At the back of an incubator a recess gives access to a cable port, and it must be walled off from live electronics around it. One piece closes the top and the side nearer the cabinet's middle; another closes the remaining two sides.

Datum: the recess's middle, on the rear face of a galvanised steel partition. The recess is 120 wide and 194 high. The rear cover's inner face is 80 behind the partition, and one M4 screw comes through it 111 above the middle.

The side wall carries an alarm terminal block, centred 26 behind the partition and 35 below the middle: 14 × 46, two M3 screws 36 apart in height, three solder tags over a height of 19 passing through. It also needs a spare opening of at least 28 × 50 for later sockets, centred 40 behind and 45 above, with M3 threads 22 from its centre both ways for a blanking plate. During sterilising the air reaches about 45 °C. 2,000 a year.

Two walls at a right angle suggest one bent sheet. I use 1 mm galvanised DX51D, the partition's own material, which needs no paint in this dry compartment. It is punched, because the openings and drawn threads come from the same machine, and then bent.

Flanges 16 mm wide on top and side lie on the partition for spot welds. At the back the top wall turns up by 22 mm and takes the cover's M4 screw in a drawn collar. The side wall needs no flange there and stops 2.5 mm short of the cover.

The terminal block gets an 8 × 26 opening, which leaves more than 2 mm round its tags, and the spare opening is 30 × 56. Sheet of 1 mm holds only two turns of an M3 thread, so all six M3 holes have collars that double that. They point away from the recess, so block and blanking plate lie flat.

The model, in CadQuery:

```python
"""Terminal wall."""

import cadquery as cq

DEPTH = 651
SHEET = 1
REAR = DEPTH - SHEET
COLLAR_H = {3: 1.0, 4: 1.1, 5: 1.3}
PARTITION_Y = 570
RECESS_W = 120
RECESS_H = 194
RECESS_SCREW = RECESS_H / 2 + 14
BLANK, BLANK_SCREWS = (40, 45), [(u, v) for u in (-22, 22) for v in (-22, 22)]
ALARM, ALARM_PITCH = (26, -35), 9


def collars(wall, face, where, d, t=SHEET):
    """Extruded and tapped holes."""
    height = t + COLLAR_H[d]
    bosses = face.pushPoints(where).circle((d + t) / 2).extrude(height)
    bores = face.pushPoints(where).circle(d / 2).extrude(height)
    return wall.union(bosses).cut(bores)


def make_port_wall():
    x, z, deep, t = RECESS_W / 2, RECESS_H / 2, REAR - PARTITION_Y, SHEET
    shell = (
        cq.Workplane("XZ", origin=(0, 2.5, 0))
        .polyline([(-x, z), (x, z), (x, 0.5 - z), (x + t, 0.5 - z), (x + t, z + t), (-x, z + t)])
        .close()
        .extrude(-(deep - 5))
        .edges("|Y").edges(cq.selectors.NearestToPointSelector((x, deep / 2, z))).fillet(t)
        .edges("|Y and >X and >Z").fillet(2 * t)
    )
    top = (
        cq.Workplane("YZ", origin=(14 - x, 0, 0))
        .polyline([
            (0, z + 16), (0, z), (deep, z), (deep, z + 22),
            (deep - t, z + 22), (deep - t, z + t), (t, z + t), (t, z + 16),
        ])
        .close()
        .extrude(2 * (x - 14))
        .edges("|X").edges(">>Z[1]").fillet(t)
        .edges("|X and <Z").fillet(2 * t)
    )
    side = (
        cq.Workplane("XY", origin=(0, 0, 14 - z))
        .polyline([(x, 20), (x, 0), (x + 16, 0), (x + 16, t), (x + t, t), (x + t, 20)])
        .close()
        .extrude(2 * (z - 14))
        .edges("|Z").edges(cq.selectors.NearestToPointSelector((x + t, t, 0))).fillet(t)
        .edges("|Z and <X and <Y").fillet(2 * t)
    )
    wall = shell.union(top).union(side)
    return collars(wall, cq.Workplane("XZ", origin=(0, deep, 0)), [(0, RECESS_SCREW)], 4)


face = cq.Workplane("YZ", origin=(RECESS_W / 2, 0, 0))
screws = [(BLANK[0] + u, BLANK[1] + v) for u, v in BLANK_SCREWS]
screws += [(ALARM[0], ALARM[1] + k * ALARM_PITCH) for k in (-2, 2)]

wall = (
    make_port_wall()
    .cut(face.pushPoints([BLANK]).rect(30, 56).extrude(3))
    .cut(face.pushPoints([ALARM]).rect(8, 26).extrude(3))
)
result = collars(wall, face, screws, 3)
```
